Background: in a parallel-link gripper, short links keep each finger from turning as it swings. All dimensions are from the centre of the link's first pivot.

Requirements:
- Second pivot at 31.5 mm, matching the cranks beside it.
- Both pivots turn on fully threaded M3 screws. Play of 0.1 mm along the link tilts a jaw by 0.7°.
- The layer is 3 mm thick.
- A 7 mm wide crank moves in the same layer. At the end of travel its centre line passes 6.97 mm from a pivot centre of the link.
- A knock on the jaws can put 190 N along the link when they are shut, or 36 N across its thickness at one end when they are open.
- Dry indoor use with grease at the pivots.
- 100,000 links a year.

Play and room decide this link's eyes. The passing crank leaves 6.97 - 3.5 = 3.47 mm around the pivot centre, so I make the eyes 6.5 mm across, with about 0.2 mm to spare. Seven-millimetre eyes would touch.

Between the eyes the link narrows to 3.6 mm, with 1.5 mm fillets. Along its length, 190 N gives about 18 MPa. If the 36 N bends it as a cantilever, the stress is about 36 x 31.5 / (3.6 x 3² / 6) = 210 MPa. I use 3 mm 6061-T6, which yields at 276 MPa, so the margin is modest.

At 100,000 a year the outline is blanked. The ring around each hole is only 1.7 mm wide, less than the sheet's thickness, and would bulge if the hole were punched. Both holes are drilled and reamed to 3.03 mm in one jig, which also holds their 31.5 mm spacing. Lead-ins on one face guide the screws.

The part in build123d (millimetres):

```python
"""Guide link."""

from build123d import *

PLATE = 3.0
PIVOT_HOLE = 3.03  # reamed, greased: 0.03 of play on a full M3 and 0.15 on the thinnest plated thread
LEAD_IN = 0.3  # on the underside, from which the screws enter
CRANK = 31.5  # hole centres of cranks and links
LINK_WIDTH, LINK_EYE, LINK_FILLET = 3.6, 6.5, 1.5
UNDERSIDE = Plane.XY.rotated((180, 0, 0))


def from_below(*points):
    return [Pos(*p) * UNDERSIDE.location for p in points]


with BuildPart() as link:
    with BuildSketch() as outline:
        Rectangle(CRANK, LINK_WIDTH, align=(Align.MIN, Align.CENTER))
        with Locations((0, 0), (CRANK, 0)):
            Circle(LINK_EYE / 2)
        fillet(outline.vertices().filter_by(lambda v: abs(abs(v.Y) - LINK_WIDTH / 2) < 0.01), LINK_FILLET)
    extrude(amount=PLATE)
    with Locations(*from_below((0, 0), (CRANK, 0))):
        CounterSinkHole(PIVOT_HOLE / 2, PIVOT_HOLE / 2 + LEAD_IN, counter_sink_angle=90)

result = link.part
```
